This part closes the front of an 80 mm servo motor, bolts it to the machine and holds the drive-end bearing and seal. Measured rearwards from the mounting face, a 47 x 14 mm bearing starts at 4 mm and must be held both ways; a 32 x 5 mm seal starts at -2.5. The machine takes a 70 h7 spigot, 3 mm high, and four M6 screws on a 90 mm circle, on the diagonals. The housing starts at 10 mm with a 75 mm bore, free for 5.5 mm, sealed by a 72 x 1.5 O-ring; its corners are hollow from 26.5 mm off the centre lines. Four M4 tie bolts, at (21.5, 35) and every 90°, end at 4 mm. The winding begins at 22 mm, but within 27 mm of the axis only at 24 mm. The bearing brings 532 N across and 210 N along the axis, at about 100 °C. We need 20,000 a year, to IP65.

Bearing, spigot and housing must share one axis, so one piece carries all three. At 20,000 a year I die-cast it in A380 and turn only the working faces, from about 0.5 mm of stock.

The plate is 8 mm thick, with a collar to the housing at 10 mm. Behind the spigot a 3.5 mm web and eight ribs carry the bearing hub. The seat is 46.97 mm, 0.03 tight. Aluminium outgrows the ring by about 0.0005 mm a kelvin, so the grip ends near 80 °C and retaining compound must hold beyond that. A shoulder and a circlip groove fix the bearing axially; the shoulder is relieved to 41 mm diameter, so it touches only the outer ring.

The register is 74.98 mm across and 4.5 mm long. Its 72.6 mm groove squeezes the O-ring by 20%. The M4 threads run through and give the bolts 6 mm of engagement. Blind pockets from the front even out the casting's wall.

CAD program (CadQuery, mm):

```python
"""Front flange."""

import math
import cadquery as cq

FRAME = 80
SIDE = FRAME / 2
HOLLOW, HOLLOW_R, EDGE_R = 26.5, 5, 2.5  # the corners are hollow from here, for the heads of ISO 4762 M6 mounting screws
BORE = 75  # the housing's bore, which takes the register
REGISTER_D, REGISTER_L, RIM_ID = BORE - 0.02, 4.5, 68.6
ORING_AT = 2.2
ORING_GROOVE_D, ORING_GROOVE_W = 72.6, 2  # 20 % squeeze
TIE_AT = (21.5, 35)
LEAD_IN = 0.5
STOCK = 0.5  # on cast faces that are machined
FLANGE_T, FLANGE_R, FLANGE_EDGE_R, FLANGE_ROOT_R, FLANGE_DRAFT = 8, 7, 0.8, 0.5, 1.5
SPIGOT_D, SPIGOT_H = 70 - 0.02, 3
MOUNT_PCD, MOUNT_D = 90, 6.5
FRONT_HUB_D, FRONT_HUB_END, FRONT_HUB_BEVEL = 54, 21.5, 1  # 2.5 of air to the coils
FRONT_WEB, RIBS, RIB_W, RIB_R = 2.5, 8, 2.5, 0.8
CORED_AT, CORED_DEPTH = (-21, 33.5), 7  # pockets that even out the wall
SEAL_OD, SEAL_W, SEAL_Z, THROAT_D = 32, 5, -2.5, 29
FRONT_BEARING, FRONT_BEARING_Z = (20, 28.6, 47, 14), 4  # 6204: bore, inner ring, outside, width
FRONT_SEAT_D = FRONT_BEARING[2] - 0.03  # P7: it grips to 82 C, and retaining compound holds the ring beyond
RELIEF_D, RELIEF_H = 41, 0.5  # the shoulder bears on the outer ring only
BORE_GROOVE_D = 49.5
BORE_GROOVE_W = 1.85
COLLAR_Z = FRONT_BEARING_Z + FRONT_BEARING[3]
HOUSING_Z = 10


def turned(point, degrees):
    """A point of the plane, turned about the origin."""
    c, s = math.cos(math.radians(degrees)), math.sin(math.radians(degrees))
    return (point[0] * c - point[1] * s, point[0] * s + point[1] * c)


def pinwheel(point):
    """The same place on each of the four sides."""
    return [turned(point, 90 * k) for k in range(4)]


MOUNTS = pinwheel(turned((MOUNT_PCD / 2, 0), 45))


def half_section(*points):
    """A section to revolve, from (radius, z) corners."""
    return cq.Workplane("XZ").polyline(points).close()


def body_outline(inset=0, edge_r=EDGE_R):
    """The square with hollow corners that collar and housing share."""
    length, width = FRAME - 2 * inset, 2 * (HOLLOW - inset)
    inner = cq.selectors.BoxSelector((-HOLLOW - 1, -HOLLOW - 1, -1), (HOLLOW + 1, HOLLOW + 1, 1))
    return (
        cq.Sketch()
        .rect(length, width)
        .rect(width, length)
        .clean()
        .vertices(">X or <X or >Y or <Y")
        .fillet(edge_r)
        .reset()
        .vertices(inner)
        .fillet(HOLLOW_R + inset)
        .reset()
    )


def register_edge(face, way):
    """The turned edge of a register with its O-ring groove, from the joint face to the tip."""
    r, groove = REGISTER_D / 2, ORING_GROOVE_D / 2
    near, far = ORING_AT - ORING_GROOVE_W / 2, ORING_AT + ORING_GROOVE_W / 2
    edge = [(r, 0), (r, near), (groove, near), (groove, far), (r, far), (r, REGISTER_L - LEAD_IN), (r - LEAD_IN, REGISTER_L)]
    return [(x, face + way * z) for x, z in edge]


def collar_roots():
    """The blends from the flange's back into the collar's hollow corners."""
    back = cq.Workplane("XY", origin=(0, 0, FLANGE_T))
    collar = back.placeSketch(body_outline(0.25)).extrude(1)
    limits = back.box(FRAME - EDGE_R, FRAME - EDGE_R, 1, centered=(True, True, False))
    root = cq.selectors.BoxSelector(
        (-SIDE - 1, -SIDE - 1, FLANGE_T - 0.1), (SIDE + 1, SIDE + 1, FLANGE_T + 0.1), boundingbox=True)
    return (
        cq.Workplane("XY", origin=(0, 0, FLANGE_T - 1))
        .box(FRAME + 4, FRAME + 4, 1, centered=(True, True, False))
        .union(collar)
        .edges(root)
        .fillet(FLANGE_ROOT_R)
        .intersect(limits)
    )


def cores(points, base_r, top_r, height):
    """Drafted core pins that stand on the parting face."""
    pin = cq.Solid.makeCone(base_r, top_r, height)
    return (
        cq.Workplane("XY", origin=(0, 0, -STOCK))
        .pushPoints(points)
        .eachpoint(lambda loc: pin.moved(loc), True)
    )


def at_rib_root(edge):
    """Whether an edge is one where a rib meets the web, the hub or the rim."""
    c, pitch, top = edge.Center(), 2 * math.pi / RIBS, FRONT_WEB - 1 + HOUSING_Z
    r, angle = math.hypot(c.x, c.y), math.atan2(c.y, c.x)
    aside = abs(r * math.sin((angle + pitch / 2) % pitch - pitch / 2))
    if edge.geomType() == "LINE" and c.z > top - 0.01:
        return False  # the long edges of the rib's top stay sharp
    return FRONT_HUB_D / 2 < r < RIM_ID / 2 and aside < RIB_W and FRONT_WEB - 0.01 < c.z < top + 0.01


def flange_casting():
    """The front flange as it leaves the die, parted at the mounting face."""
    seat, hub, rim = FRONT_BEARING[2] / 2 - STOCK, FRONT_HUB_D / 2, RIM_ID / 2
    nose, tip = -SPIGOT_H - STOCK, HOUSING_Z + REGISTER_L + STOCK
    parting = cq.Workplane("XY", origin=(0, 0, -STOCK))
    plate = cq.Sketch().rect(FRAME, FRAME).vertices().fillet(FLANGE_R).reset()
    casting = (
        parting.placeSketch(plate)
        .extrude(FLANGE_T + STOCK, taper=FLANGE_DRAFT)
        .edges(">Z")
        .fillet(FLANGE_EDGE_R)
        .union(parting.placeSketch(body_outline()).extrude(HOUSING_Z + 2 * STOCK, taper=FLANGE_DRAFT))
        .union(collar_roots())
        .cut(cq.Workplane("XY").circle(rim + 0.5).extrude(2 * HOUSING_Z, both=True))
    )
    # Spigot with its dished face, web, register and bearing hub
    centre = (
        half_section(
            (SEAL_OD / 2 - STOCK, nose), (19, nose), (20, -1), (31, -1), (32, nose), (SPIGOT_D / 2 + 0.4, nose),
            (SPIGOT_D / 2 + 0.6, 0), (BORE / 2 + 0.6, HOUSING_Z), (BORE / 2 + 0.4, tip), (rim, tip), (rim - 0.7, FRONT_WEB),
            (hub + 0.8, FRONT_WEB), (hub, FRONT_HUB_END - FRONT_HUB_BEVEL), (hub - FRONT_HUB_BEVEL - STOCK, FRONT_HUB_END + STOCK),
            (seat + 0.2, FRONT_HUB_END + STOCK), (seat - 0.3, FRONT_BEARING_Z + 0.3), (THROAT_D / 2 - 0.4, FRONT_BEARING_Z + 0.3),
            (THROAT_D / 2 - 0.6, SEAL_Z + SEAL_W - STOCK), (SEAL_OD / 2 - 0.8, SEAL_Z + SEAL_W - STOCK))
        .revolve(360, (0, 0, 0), (0, 1, 0))
        .edges("%CIRCLE")
        .filter(lambda e: min(abs(e.Center().z + 1), abs(e.Center().z - FRONT_WEB)) < 0.01)
        .fillet(1.2)
    )
    ribs = (
        cq.Workplane("XY", origin=(0, 0, FRONT_WEB - 1))
        .polarArray((hub + rim) / 2, 0, 360, RIBS)
        .rect(rim - hub + 2, RIB_W + 0.5)
        .extrude(HOUSING_Z, taper=3)
    )
    return (
        casting.union(centre)
        .union(ribs)
        .edges()
        .filter(at_rib_root)
        .fillet(RIB_R)
        .cut(cores(MOUNTS, MOUNT_D / 2 - 0.8, MOUNT_D / 2 - 0.3, FLANGE_T + STOCK))
        .cut(cores(pinwheel(TIE_AT), 1.25, 1.5, HOUSING_Z + 2 * STOCK))
        .cut(cores(pinwheel(CORED_AT), 2.6, 2, CORED_DEPTH))
    )


seat, seal, spigot, tip = FRONT_SEAT_D / 2, SEAL_OD / 2, SPIGOT_D / 2, HOUSING_Z + REGISTER_L

# Mounting face, spigot, seal bore, bearing seat and circlip groove
front_turning = half_section(
    (0, -5), (FRAME, -5), (FRAME, 0), (spigot, 0), (spigot, LEAD_IN - SPIGOT_H), (spigot - LEAD_IN, -SPIGOT_H),
    (seal + 0.3, -SPIGOT_H), (seal, SEAL_Z), (seal, SEAL_Z + SEAL_W), (THROAT_D / 2, SEAL_Z + SEAL_W),
    (THROAT_D / 2, FRONT_BEARING_Z - RELIEF_H), (RELIEF_D / 2, FRONT_BEARING_Z - RELIEF_H),
    (RELIEF_D / 2, FRONT_BEARING_Z), (seat, FRONT_BEARING_Z), (seat, COLLAR_Z), (BORE_GROOVE_D / 2, COLLAR_Z),
    (BORE_GROOVE_D / 2, COLLAR_Z + BORE_GROOVE_W), (seat, COLLAR_Z + BORE_GROOVE_W), (seat, FRONT_HUB_END - LEAD_IN),
    (seat + LEAD_IN, FRONT_HUB_END), (SIDE, FRONT_HUB_END), (SIDE, FRONT_HUB_END + 2), (0, FRONT_HUB_END + 2),
).revolve(360, (0, 0, 0), (0, 1, 0))

# Joint face and register
back_turning = half_section(
    (FRAME, HOUSING_Z), *register_edge(HOUSING_Z, 1), (RIM_ID / 2 - 1, tip), (RIM_ID / 2 - 1, tip + 2), (FRAME, tip + 2),
).revolve(360, (0, 0, 0), (0, 1, 0))

flange = (
    flange_casting()
    .cut(front_turning)
    .cut(back_turning)
    .cut(cq.Workplane("XY").pushPoints(MOUNTS).circle(MOUNT_D / 2).extrude(SIDE, both=True))
    .cut(cq.Workplane("XY").pushPoints(pinwheel(TIE_AT)).circle(4 / 2).extrude(SIDE, both=True))  # M4 through
)

result = flange
```
